We need the lower tail of a 149 g folding quadcopter, 100,000 a year. It carries both rear arms, floors the battery bay and stands on the ground at the back.

Datum: x from the centreline, y forward from midway between the front and rear hinges, z up from the ground.

- Rear arms: hinges at (±22, -28). Eyes 7.8 mm deep with a 6.1 mm bore, underside at z 9.4. Each swings 117.5° by hand, from 27.5° aft of sideways to straight ahead, and must click and stay at both ends, by notches in the eye at 4.85 mm radius.
- Frame: meets it at z 17.3, and at two bosses at (±12, 37), z 12.7. A 3.4 mm spigot with a pilot hole ends at z 16.5 over each hinge.
- Battery: 28.5 mm wide, underside at z 12.9, slides in from the tail until its nose is at y 32.4. The hook of its latch, 15 mm wide, faces the tail at y -31.2, from z 9.6 to 10.9. Behind the hook the latch's arm and a finger tab, 16 mm wide at most, hang to z 7.2 and are reached from below.
- Camera cradle: hangs below, at (±11.5, 0), z 8.5. At (±12, 37) it bears on this part from below at z 11.6, and 1.4 mm screws pass through both into the frame's bosses.
- Wires: three of 0.9 mm leave each rear arm's eye and run up and aft beside the battery into the frame. The video and camera leads come down through the front of the bay's floor, within 6 mm of the centreline, at y 37 to 41.

Each rotor lifts 0.9 N, 74 mm from its hinge, and twists the arm with 11 mN·m.

Two hinges that click, a battery floor and feet in one piece call for an injection moulding. ABS suits it, because the leaves that make the arms click have to flex. Walls are 1.1 mm.

Each hinge is a 6 mm post, hollow for a screw from below. Its mouth takes the frame's spigot, so the post is held at both ends against 0.9 N x 74 mm = 67 N·mm. Beside it stands a leaf, 2.4 mm thick at the root and about 1 mm at the tip, with a tooth for the eye's notches. It is moulded 0.3 mm into the notch's flank and so presses the open arm on a 1.3 mm stop wall. A window in the floor under the leaf lets the two mould halves form its lower edge without a slide.

The bay's floor runs forward as a tongue at z 12.7, with guides at the sides and two stops for the pack's nose. Walls beside the bay keep the pack off the motor wires. The catch is a 1.1 mm wall, 16 mm wide. Two tapered feet, 8.2 mm tall, reach the ground.

The part in CadQuery (millimetres):

```python
"""Bottom shell."""

import math
import cadquery as cq

WALL = 1.1
DRAFT = 1
FAR = 90  # beyond every piece
PILOT_D, CLEAR_D = 1.1, 1.6
BOSS_D = 3.4
HEAD_ROOM = 3.1
NEST, NEST_PLAY, LEAD_IN = 0.8, 0.1, 0.3  # a boss that stands in its post locates two mouldings
LOW_SEAM = 17.3
SEAM = 29.5
BAY_FLOOR = 12.7
BAY_HALF = 14.5
BAY_WALL, GUIDE_HALF, MOUTH_LEAD = 1.2, 14.3, 0.5  # the rear motors' wires run behind the bay's walls
CHEEK_Y, BELLY_Y, TAIL_Y, HAUNCH_Y = 13, -5, -44.3, -46.2
WAIST_PLAN = [(13.6, TAIL_Y), (17.7, -33.5), (19.8, CHEEK_Y), (19.2, 38), (16, 45)]
HAUNCH_PLAN = [(15.8, HAUNCH_Y), (25.8, -36.5), (28, -22.5), (17.6, -13.5)]
WAIST_LEAN = 5
BELLY_LEAN = 11
STERN_LEAN = 8
BELLY_SCREWS, CRADLE_SCREWS, CRADLE_SEAT = [(-12, 37), (12, 37)], [(-11.5, 0), (11.5, 0)], 8.5
FOOT_AT, FOOT_D, FOOT_TIP = (11.8, -38.5), 3.8, 2.4
PIVOT_X, PIVOT_Y, SWEEP, FOLD = 22, 28, 27.5, 117.5
REAR_FLOOR = 9.3
HINGE_H = 8
HINGE_D = 6
HINGE_FOOT = 0.4
EYE_R = 5.6
LEAF_ROOT, LEAF_END, LEAF_LIFT, LEAF_FILLET = 17, 29.8, 0.8, 1
LEAF_PLAN = [(14.75, LEAF_ROOT), (17.15, LEAF_ROOT), (16.85, 22.5), (16.2, 26.8), (16.15, LEAF_END), (15.1, LEAF_END)]
LEAF_BRACE = (BAY_HALF, 10.5)  # the inner corner of the block that the leaf grows from
DETENT_R = 4.85
DETENT_TIP = 0.3
DETENT_TOP = 5.6
HOLD_FLANK, EASE_FLANK = 58, 38  # they keep the arm open, and folded
LEAF_WINDOW = (14.7, 17.18, LEAF_ROOT, LEAF_END + 0.4)  # in the floor: the mould forms the leaf's lower edge through it
POCKET_X, STOP_T = 19.6, 1.3
FOLD_STOP = [(7.4, -4.3), (8.9, -4.3), (8.9, 1.24), (7.4, 0.54)]  # along and across the folded arm
ARM_OFFSET = 5.9
ARM_W = 8.6
ARM_NECK = 8
ARM_FAR = ARM_OFFSET + ARM_W / 2
ARM_NAMED_Z = 7  # the drafted plan has its named sizes at this height
PACK_TOP = 25.6
PACK_FRONT = 32.4
PACK_WALL = 1
TAB_HALF = 8
CATCH_Y = -32.5
CATCH_TOP = 10.5


def tan(degrees):
    return math.tan(math.radians(degrees))


def both_sides(half):
    """The whole outline of a plan that is given by its right half."""
    return half + [(-x, y) for x, y in reversed(half)]


def outline(corners, inset=0, z=0):
    """A closed wire through corners (x, y) that run anticlockwise, moved in by inset."""
    points = []
    for k, (x, y) in enumerate(corners):
        here = cq.Vector(x, y, z)
        into = (here - cq.Vector(*corners[k - 1], z)).normalized()
        out = (cq.Vector(*corners[(k + 1) % len(corners)], z) - here).normalized()
        bend = math.atan2(into.cross(out).z, into.dot(out))
        inward = cq.Vector(-into.y - out.y, into.x + out.x, 0).normalized()
        points.append(here + inward * (inset / math.cos(bend / 2)))
    return cq.Wire.makePolygon(points, close=True)


def prism(corners, z0, z1, draft=DRAFT, inset=0):
    """An outline at z0, drawn to z1 and narrowing on the way by draft."""
    ends = [outline(corners, inset, z0), outline(corners, inset + abs(z1 - z0) * tan(draft), z1)]
    return cq.Workplane(obj=cq.Solid.makeLoft(ends, True))


def slab(x0, x1, y0, y1, z0, z1, draft=DRAFT):
    """A rectangular prism."""
    return prism([(x0, y0), (x1, y0), (x1, y1), (x0, y1)], z0, z1, draft)


def peg(x, y, z0, z1, d, draft=0):
    """A round pin of diameter d at z0 that narrows toward z1 by draft."""
    base, way, length = cq.Vector(x, y, z0), cq.Vector(0, 0, z1 - z0), abs(z1 - z0)
    if draft:
        return cq.Workplane(obj=cq.Solid.makeCone(d / 2, d / 2 - length * tan(draft), length, base, way))
    return cq.Workplane(obj=cq.Solid.makeCylinder(d / 2, length, base, way))


def pair(shape):
    return shape.mirror("YZ", union=True)


def boss(x, y, tip, root):
    return peg(x, y, tip, root, BOSS_D, -0.8)


def pilot(x, y, tip, deep):
    """The hole in a boss, with its lead-in."""
    return peg(x, y, tip, tip + deep, PILOT_D).union(peg(x, y, tip, tip + 0.3, PILOT_D + 0.4, 35))


def screw_well(x, y, tip, outside):
    """The counterbore and clearance hole through a post."""
    return peg(x, y, tip - WALL, outside, HEAD_ROOM, -0.6).union(peg(x, y, tip + 0.1, tip - 1.5, CLEAR_D))


def nest(x, y, tip, mouth):
    """The room in a post for the tip of a boss, with its lead-in."""
    d = BOSS_D + NEST_PLAY
    return peg(x, y, tip, mouth, d).union(peg(x, y, mouth - LEAD_IN, mouth, d, -35))


def behind(y, z, lean):
    """All that lies behind a plane through (y, z) which leans forward going up."""
    profile = [(y - (z + 5) * tan(lean), -5), (y + (60 - z) * tan(lean), 60), (-FAR, 60), (-FAR, -5)]
    return cq.Workplane("YZ").polyline(profile).close().extrude(FAR, both=True)


HULL_INSET = (SEAM - LOW_SEAM) * tan(WAIST_LEAN)
HAUNCH_INSET = (SEAM - LOW_SEAM) * tan(DRAFT)


def belly(z0, inset=0):
    """The waist below the lower seam, down to z0."""
    return prism(both_sides(WAIST_PLAN), LOW_SEAM, z0, BELLY_LEAN, HULL_INSET + inset)


def stern(depth=0):
    return behind(HAUNCH_Y + depth, PACK_TOP, -STERN_LEAN)


def spot(frame, x, y):
    """The place in the plan of a point (x, y) of the frame."""
    return (frame * cq.Location((x, y, 0))).toTuple()[0][:2]


def at_pivot(points, turn=0):
    """Points along and across the arm, placed in the body."""
    frame = cq.Location((PIVOT_X, PIVOT_Y, 0), (0, 0, 1), SWEEP - turn)
    return [spot(frame, x, y) for x, y in points]


def tooth(deep):
    """The detent's tooth about the pivot, pointing from -X toward it: its corners, anticlockwise."""
    low, high = -DETENT_TIP / 2, DETENT_TIP / 2
    return [(-DETENT_R - deep, low - deep / tan(HOLD_FLANK)), (-DETENT_R, low), (-DETENT_R, high), (-DETENT_R - deep, high + deep / tan(EASE_FLANK))]


def leaf_window(floor):
    """It ends in a radius under the leaf's root."""
    x0, x1, y0, y1 = LEAF_WINDOW
    return (
        cq.Workplane("XY", origin=(x0, y0, floor - 2))
        .box(x1 - x0, y1 - y0, LEAF_LIFT + 2, centered=False)
        .edges("|X and <Y and >Z")
        .fillet(LEAF_FILLET)
    )


def open_stop():
    """The wall that the open arm's neck lies on; it runs on into the side wall of the body."""
    line = lambda off: [spot(NECK_EDGE, -5, off), (ARM_NECK - off * tan(NECK_ANGLE / 2), ARM_FAR + off), (ARM_NECK + 2, ARM_FAR + off)]
    foot = ARM_NAMED_Z * tan(DRAFT)
    return line(foot) + line(foot + STOP_T)[::-1]


def hinge_post(floor):
    r, foot = HINGE_D / 2, HINGE_D / 2 + HINGE_H * tan(0.6)
    return (
        cq.Workplane("XZ")
        .polyline([(0, -0.3), (foot + HINGE_FOOT, -0.3), (foot + HINGE_FOOT, 0), (foot, HINGE_FOOT), (r, HINGE_H - LEAD_IN), (r - 0.2, HINGE_H), (0, HINGE_H)])
        .close()
        .revolve(360, (0, 0, 0), (0, 1, 0))
        .cut(nest(0, 0, HINGE_H - NEST, HINGE_H))
        .translate((PIVOT_X, PIVOT_Y, floor))
    )


def hinge_seat(floor):
    """What stands on the floor of the right hinge: post, the detent's leaf with its brace, and two stops. Drawn at y 28; rear() mirrors it to y -28."""
    brace_x, brace_y = LEAF_BRACE
    top, bite = floor + HINGE_H, tooth(1.15)
    braced = [(brace_x, LEAF_ROOT), (brace_x, brace_y), (POCKET_X, brace_y), (POCKET_X, LEAF_ROOT), *LEAF_PLAN[1:], LEAF_PLAN[0]]
    rise = [(0, 0, LEAF_LIFT), (0, (DETENT_TOP - 0.6 - LEAF_LIFT) * tan(0.55), DETENT_TOP - 0.6), (-0.6, 0.05, DETENT_TOP)]  # its top is a lead-in
    detent = cq.Solid.makeLoft([outline([(x + back, y) for x, y in bite], inset, z) for back, inset, z in rise], True)
    return (
        hinge_post(floor)
        .union(prism(braced, floor - 0.3, top - 0.4, 0.55))
        .union(cq.Workplane(obj=detent).translate((PIVOT_X, PIVOT_Y, floor)))
        .union(prism(at_pivot(FOLD_STOP, FOLD), floor - 0.3, floor + 2, 0))
        .union(prism(at_pivot(open_stop()), floor - 0.3, top, 0.55))
    )


def hinge_mouth(floor):
    """The opening in the side wall through which the right arm swings, drawn at y 28 like the hinge."""
    edge = at_pivot([(22, ARM_FAR + 0.5), (ARM_NECK - 0.1, ARM_FAR + 0.5), (-1, 6.9)])
    return prism([(19.3, CHEEK_Y + 0.2), (36, CHEEK_Y + 0.2), *edge, (15.2, 30), (15.2, 19)], floor, floor + HINGE_H + 0.5, -DRAFT)


def rear(shape):
    return shape.mirror("XZ")


def mouth_lead():
    """The bevel round the bay's mouth, drawn along the leaning stern."""
    low = (BAY_FLOOR - PACK_TOP) / math.cos(math.radians(STERN_LEAN)) - 0.1
    return (
        slab(-BAY_HALF, BAY_HALF, low, 3, -1.7 * MOUTH_LEAD, 0.2, -30)
        .rotate((0, 0, 0), (1, 0, 0), 90 + STERN_LEAN)
        .translate((0, HAUNCH_Y, PACK_TOP))
    )


def tail_tub(wall):
    """The rear part of the bottom shell as a solid, or the room inside a wall of that thickness."""
    low, front = REAR_FLOOR - WALL + wall, BELLY_Y - wall
    ahead = behind(front, BAY_FLOOR, DRAFT).rotate((0, front, BAY_FLOOR), (1, front, BAY_FLOOR), 180)
    return (
        prism(both_sides(HAUNCH_PLAN), LOW_SEAM, low, 2, HAUNCH_INSET + wall)
        .union(belly(low, wall))
        .cut(stern(wall))
        .cut(ahead)
    )


def bay_mouth():
    return slab(-BAY_HALF, BAY_HALF, -50, 0, BAY_FLOOR, LOW_SEAM + 1, -DRAFT)


def tab_slot(low):
    return slab(-TAB_HALF - 0.35, TAB_HALF + 0.35, -50, CATCH_Y, BAY_FLOOR + 1, low, 0.6)


def rear_mouths():
    return pair(rear(hinge_mouth(REAR_FLOOR)).intersect(slab(0, FAR, -FAR, -17, 0, 30, -DRAFT)))


def lead_way(low):
    return (
        cq.Workplane("XY", origin=(0, 33.5, low))
        .box(17, 9.5, WALL + 2, centered=(True, False, False))
        .edges("|Z")
        .fillet(1)
    )


def make_bottom_shell():
    floor_under, under = BAY_FLOOR - WALL, REAR_FLOOR - WALL
    shell = (
        tail_tub(0)
        .cut(tail_tub(WALL))
        .cut(bay_mouth())
        .cut(mouth_lead())
        .union(prism(both_sides([(15.7, BELLY_Y - 0.5), (15.7, 34), (13.4, 40.2)]), floor_under, BAY_FLOOR, 0))  # floor of the bay
        .cut(lead_way(floor_under - 1))  # way for the video and camera leads
        .cut(tab_slot(under - 1))
        .union(slab(-TAB_HALF, TAB_HALF, CATCH_Y, CATCH_Y + WALL, under, CATCH_TOP, 0))  # catch of the battery's latch
        .cut(rear_mouths())
        .union(pair(rear(hinge_seat(REAR_FLOOR)).intersect(tail_tub(WALL / 4))))
        .cut(pair(rear(leaf_window(REAR_FLOOR))))
    )
    # rails, walls, guides and stops of the battery
    shell = (
        shell.union(pair(slab(10, 11, -42.9, BELLY_Y - 0.5, BAY_FLOOR, under + 0.5, -0.6)))
        .union(pair(slab(BAY_HALF, BAY_HALF + BAY_WALL, -46, -LEAF_WINDOW[3] - 0.4, under + 0.5, LOW_SEAM, 0.55).cut(stern(PACK_WALL))))
        .union(pair(prism([(BAY_HALF + 0.2, 2), (BAY_HALF + WALL, 2), (BAY_HALF + WALL, 29), (GUIDE_HALF, 29), (GUIDE_HALF, 10)], floor_under + 0.5, LOW_SEAM - 1, 0.6)))
        .union(pair(slab(8, 13, PACK_FRONT - 0.08, PACK_FRONT + WALL, floor_under + 0.5, BAY_FLOOR + 2.5, 0)))
    )
    foot = cq.Solid.makeCone(FOOT_TIP / 2, FOOT_D / 2, under, cq.Vector(*FOOT_AT, 0), cq.Vector(0, 0, 1))
    shell = shell.union(pair(cq.Workplane(obj=foot)))
    for x, y in CRADLE_SCREWS:
        shell = shell.union(boss(x, y, CRADLE_SEAT, floor_under + 0.5)).cut(pilot(x, y, CRADLE_SEAT, 6))
    belly_holes = cq.Workplane("XY", origin=(0, 0, 10)).pushPoints(BELLY_SCREWS).circle(CLEAR_D / 2).extrude(5)
    return shell.cut(belly_holes).cut(pair(screw_well(PIVOT_X, -PIVOT_Y, LOW_SEAM - NEST, under)))


NECK_ANGLE = math.degrees(math.atan2(ARM_FAR, ARM_NECK) - math.asin(EYE_R / math.hypot(ARM_FAR, ARM_NECK)))
NECK_EDGE = cq.Location((ARM_NECK, ARM_FAR, 0), (0, 0, 1), NECK_ANGLE)

result = make_bottom_shell()
```
